- The gearbox that drives a robot vacuum's sweeping roller needs a lid that also supports its shafts.
- Datum: roller axis at the frame's end face; x toward the motor, z outward.
- Gear case: rim at z 10.5; outline radii 14.4, 17 and 14.6 mm at x 0, 19.2 and 36.6. Screw bosses for 2.2 mm screws at (3, −16.4), (48, −11.4), (42, 15.7).
- Roller shaft at x 0: plain steel tip, 4.2 mm, z 9.5 to 12.3, the last 0.5 mm chamfered, 1,300 rpm. Side load 2.5 N running, 6 N peak.
- Idler pin at x 19.2: 2 mm, fixed, ends at z 12.9. The case holds its other end only 1.6 mm deep.
- Motor shaft at x 36.6: 2.3 mm, ends at z 12. The pinion's face at z 6.2 must not creep outward.
- A cable guide stands at z 18.
- Hair and dust outside, grease inside.
- 500,000 a year.

A steel shaft turns in this lid, so I make the whole lid from acetal and need no separate bush. The hole is 4.35 mm for the 4.2 mm tip. Running load is 2.5 N / (4.2 × 1 mm) = 0.6 MPa at 0.29 m/s, with grease from the gears. Wear is still to be tested. If this hole went right through, the shaft would end flush with the outer face, and dust could get into the bearing and grease creep out, through a gap of 0.075 mm all round. So the hole ends blind at z 12.7 under a 1.2 mm bump, 7 mm across; that leaves the shaft's end 0.4 mm free under a 0.8 mm roof.

The lid is a flat plate, 1.8 mm thick, that follows the case. Only where a shaft needs more depth does it bulge outward. Over the idler pin a 1.8 mm bump gives a blind hole 2.6 mm deep, which makes up for the short seat in the case. Over the motor's shaft a 1.2 mm bump leaves the end free. The highest point is at z 14.1, well short of the cable guide.

Inside, a tube with a 3.2 mm bore comes down round the motor's shaft to z 6.6. It stops the pinion after 0.4 mm. The three screw holes are 2.5 mm.

CAD program (FreeCAD, mm):

```python
"""Roller gear cover."""

import math
import FreeCAD as App
import Part
from FreeCAD import Vector

DRAFT = 1
SMALL_HOLE = 2.5
PINION = 12
WHEEL_TEETH = 46
FINE = 0.6
ROLLER_PINION, ROLLER_TEETH = 26, 38
FINE_CENTRES = FINE * (PINION + WHEEL_TEETH) / 2
ROLLER_CENTRES = FINE * (ROLLER_PINION + ROLLER_TEETH) / 2
PINION_Z = 2.2
PINION_W = 4
PIN_D = 2
KNURL_D = 4.2
GEARBOX_DEEP = 10.5
GEARBOX_SCREWS = [(3, -16.4), (48, -11.4), (42, 15.7)]
ROLLER_MOTOR = dict(d=27.7, length=37.8, shaft=2.3, shaft_l=12, boss=10, screws=8, thread=2.5)  # 385 can


def tan(degrees):
    return math.tan(math.radians(degrees))


def outline(discs, z=0):
    """The line that a band takes round discs (x, y, radius), listed anticlockwise."""
    pairs = list(zip(discs, discs[1:] + discs[:1]))
    normals = [math.atan2(b[1] - a[1], b[0] - a[0]) - math.acos((a[2] - b[2]) / math.dist(a[:2], b[:2])) for a, b in pairs]

    def on(disc, angle):
        return Vector(disc[0] + disc[2] * math.cos(angle), disc[1] + disc[2] * math.sin(angle), z)

    edges = []
    for (a, b), start, end in zip(pairs, normals, normals[1:] + normals[:1]):
        sweep = (end - start) % math.tau
        edges.append(Part.LineSegment(on(a, start), on(b, start)).toShape())
        edges.append(Part.Arc(on(b, start), on(b, start + sweep / 2), on(b, end)).toShape())
    return Part.Wire(edges)


def block(discs, z0, z1):
    """An outline at z0, drawn to z1."""
    return Part.Face(outline(discs, z0)).extrude(Vector(0, 0, z1 - z0))


def post(x, y, d, z0, z1, draft=DRAFT):
    """A round boss or hole, d across at z0."""
    high = z1 - z0
    return Part.makeCone(d / 2, d / 2 - high * tan(draft), high, Vector(x, y, z0))


def hole(x, y, d, z0, z1):
    return Part.makeCylinder(d / 2, z1 - z0, Vector(x, y, z0))


def led_in(x, y, d, z0, z1, lead=0.4):
    """A hole from z0 to z1 with a lead-in chamfer at z0."""
    chamfer = Part.makeCone(d / 2 + lead, d / 2, lead, Vector(x, y, z0))
    return chamfer.fuse(hole(x, y, d, z0 + lead, z1))


def pinion_keeper(x, z, motor):
    """A tube from a cover down over the motor's shaft, so that the pinion can't walk off."""
    end = PINION_Z + PINION_W + 0.4
    return post(x, 0, motor["shaft"] + 3.4, end, z, -DRAFT).cut(post(x, 0, motor["shaft"] + 0.9, end, z))


MOTOR_AT = ROLLER_CENTRES + FINE_CENTRES
GEARBOX_PLAN = [(0, 0, 14.4), (ROLLER_CENTRES, 0, 17), (MOTOR_AT, 0, 14.6), (ROLLER_CENTRES, 0, 17)]
IDLER_PIN_Z = 0.9
IDLER_PIN_L = 12

low, top = GEARBOX_DEEP, GEARBOX_DEEP + 1.8

added = [hole(x, y, 5.4, low, top) for x, y in GEARBOX_SCREWS]
added += [post(x, 0, d, top, top + high, 10) for x, d, high in ((0, 7, 1.2), (ROLLER_CENTRES, 5.2, 1.8), (MOTOR_AT, 6, 1.2))]
added.append(pinion_keeper(MOTOR_AT, low, ROLLER_MOTOR))
cover = block(GEARBOX_PLAN, low, top).multiFuse(added).removeSplitter()

holes = [
    led_in(0, 0, KNURL_D + 0.15, low, top + 0.4, 0.3),
    led_in(ROLLER_CENTRES, 0, PIN_D + 0.05, low, IDLER_PIN_Z + IDLER_PIN_L + 0.2, 0.2),
    post(MOTOR_AT, 0, ROLLER_MOTOR["shaft"] + 0.7, low, top + 0.1),
]
holes += [hole(x, y, SMALL_HOLE, low, top) for x, y in GEARBOX_SCREWS]
for tool in holes:
    cover = cover.cut(tool)

result = cover.removeSplitter()
Part.show(result)
```
